Under the acrylic top plate of a blotting unit's lid, this part backs a steel electrode, 214 mm square and 1 mm thick, whose lower face must be flat and 9 mm below the top plate. Seen from above, in mm from the centre, M5x8 screws with 9.5 mm heads hold the electrode's edges from below at (110, -98), (110, -8), (110, 98), (8, 110) and the four opposite points, and a 6 mm post with a 7.5 mm weld flange rises from the electrode's back at (-72, -72). The electrode must come out for cleaning, buffer with 20% methanol wets everything, the clamp can press with 3000 N over the 210 mm square stack, and the yearly need is 200.

The bed is cemented to an acrylic top plate, so it is cast acrylic too. Cast sheet varies in thickness, so it is faced to 8 mm, which with the 1 mm electrode makes the 9 mm. Methanol crazes acrylic that holds stress from machining, so the bed is annealed after it is tapped and before it is cemented.

It is 210 mm square, so it backs the stack right to its edges; 3000 N spread over that area is only 0.07 MPa. Gluing the electrode would stop it coming out, so eight round ears, 10 mm across, carry tapped holes just outside its edges. A 3 mm radius eases each ear's root.

The outer half of each ear stands 0.9 mm proud as a heel. The screw head pinches the electrode by 0.1 mm and then lands on the heel, so a strong hand cannot bend the edge. The threads go right through, and an 8 mm screw ends 0.9 mm short of the top plate. An 11 mm hole clears the post's flange by 1.75 mm a side, which leaves room for the weld.

CAD program (OpenSCAD, mm):

```openscad
// Cathode bed. Origin: the middle of its face on the electrode, 8 mm below the top plate; z points up.

$fn = 96;
eps = 0.01;

PLATE_T = 1;
BED = 210;  // as wide as the stack; the electrode overhangs it by 2 mm a side
BED_R = 1.5;
EAR_D = 10;
EAR_ROOT_R = 3;
PINCH = 0.1;  // twice the sheet's tolerance
HEEL_H = PLATE_T - PINCH;
CATHODE_BED_T = 8;
SCREW_OUT = 110;
SCREW_END = 98;
SCREW_MID = 8;
ANODE_SCREWS = [for (s = [1, -1], p = [[-SCREW_END, SCREW_OUT], [-SCREW_MID, SCREW_OUT],
                                       [SCREW_END, SCREW_OUT], [SCREW_OUT, SCREW_MID]]) s * p];
CATHODE_SCREWS = [for (p = ANODE_SCREWS) [p[1], p[0]]];  // staggered from the screws of the anode, which faces this electrode from below, so that no two heads meet
SCREW_D = 5;
CATHODE_PIN = [-72, -72];
WELD_CLEAR_D = 11;

// An electrode's bed, with a round ear for each screw and a radius at the ears' roots.
module bed_outline(screws, size = BED) {
    offset(r = -EAR_ROOT_R)
        union() {
            offset(r = BED_R + EAR_ROOT_R)
                square(size - 2 * BED_R, center = true);
            for (p = screws)
                translate(p) circle(d = EAR_D + 2 * EAR_ROOT_R);
        }
}

module hole(d) {
    translate([0, 0, -HEEL_H - eps])
        cylinder(d = d, h = HEEL_H + CATHODE_BED_T + 2 * eps);
}

difference() {
    translate([0, 0, -HEEL_H])
        linear_extrude(height = HEEL_H + CATHODE_BED_T)
            bed_outline(CATHODE_SCREWS);
    translate([-SCREW_OUT, -SCREW_OUT, -HEEL_H - eps])
        cube([2 * SCREW_OUT, 2 * SCREW_OUT, HEEL_H + eps]);
    for (p = CATHODE_SCREWS)
        translate(p) hole(SCREW_D);
    translate(CATHODE_PIN) hole(WELD_CLEAR_D);
}
```
